This part holds the two bearings on which a robot's head turns, and hangs them in a sheet-metal neck plate.

Datum: the top of the plate, on the pan axis.
- Plate 3 mm thick, with a 46.3 mm hole and four 4.5 mm holes on a radius of 29 mm, at 45° to the fore-and-aft line.
- On top of the plate lies a 4 mm steel retainer with a 39 mm bore, and M4 threads over the same four holes.
- Two ball bearings 30 x 42 x 7, with an 18 mm spacer between their outer rings. The top of the upper one is level with the datum.
- The lower bearing's seal begins 38.2 mm across. A 34 mm spacer turns below it.
- A motor's side stands 36.5 mm from the axis under the plate. A circlip lies 35 mm below the datum.
- A push of 60 N acts sideways, 178 mm above the datum.
- 100 a year.

Both bearings must share one true bore, so I turn the housing from aluminium bar. The 42 mm seat, the 46 mm spigot and the flange's face are cut in one chucking.

The seat is 32 mm deep, just the two bearings and their spacer. A lip with a 39 mm bore catches the lower outer ring, clears its seal, and leaves 2.5 mm round the turning spacer. The retainer closes the top, so the seat needs no groove.

The flange, 68 mm across and 5 mm thick, lies under the plate. M4 x 12 screws pass flange and plate and end in the retainer: 5 + 3 + 4 mm. The flange clears the motor by 2.5 mm.

The push puts about 60 × 182/25 = 440 N on the lower bearing. The wall round it is 4 mm. In all the housing is 34 mm high, and so ends 1 mm above the circlip.

The model, in CadQuery:

```python
"""Pan housing. Seats two 6806 bearings. The origin lies on the pan axis, 40 mm above the datum: the plate's top is at z = -40."""

import cadquery as cq

SHEET = 3
PLATE_TOP = -40
PAN_BEARING = (30, 42, 7)  # 6806-2RS
HOUSING_D, HOUSING_H, HOUSING_FLANGE, HOUSING_FLANGE_T, HOUSING_SPIGOT, HOUSING_LIP = 50, 34, 68, 5, 46, 39
HOUSING_SCREW_R, BEARING_SPAN = 29, 32
CLEAR = {2: 2.4, 3: 3.4, 4: 4.5, 5: 5.5, 6: 6.6}
PLATE_UNDER = PLATE_TOP - SHEET


def turned(profile):
    """A solid of revolution about z through (radius, z)."""
    return cq.Workplane("XZ").polyline(profile).close().revolve(360, (0, 0), (0, 1))


foot, flange, seat = PLATE_TOP - HOUSING_H, PLATE_UNDER - HOUSING_FLANGE_T, PAN_BEARING[1] / 2
housing = (
    turned([
        (HOUSING_LIP / 2, foot), (HOUSING_D / 2 - 1, foot), (HOUSING_D / 2, foot + 1), (HOUSING_D / 2, flange), (HOUSING_FLANGE / 2, flange),
        (HOUSING_FLANGE / 2, PLATE_UNDER), (HOUSING_SPIGOT / 2, PLATE_UNDER), (HOUSING_SPIGOT / 2, PLATE_TOP - 0.5), (HOUSING_SPIGOT / 2 - 0.5, PLATE_TOP),
        (seat + 0.5, PLATE_TOP), (seat, PLATE_TOP - 0.5), (seat, PLATE_TOP - BEARING_SPAN), (HOUSING_LIP / 2, PLATE_TOP - BEARING_SPAN)])
    .copyWorkplane(cq.Workplane("XY", origin=(0, 0, PLATE_UNDER)))
    .polarArray(HOUSING_SCREW_R, 45, 360, 4)
    .hole(CLEAR[4], HOUSING_FLANGE_T)
)

result = housing
```
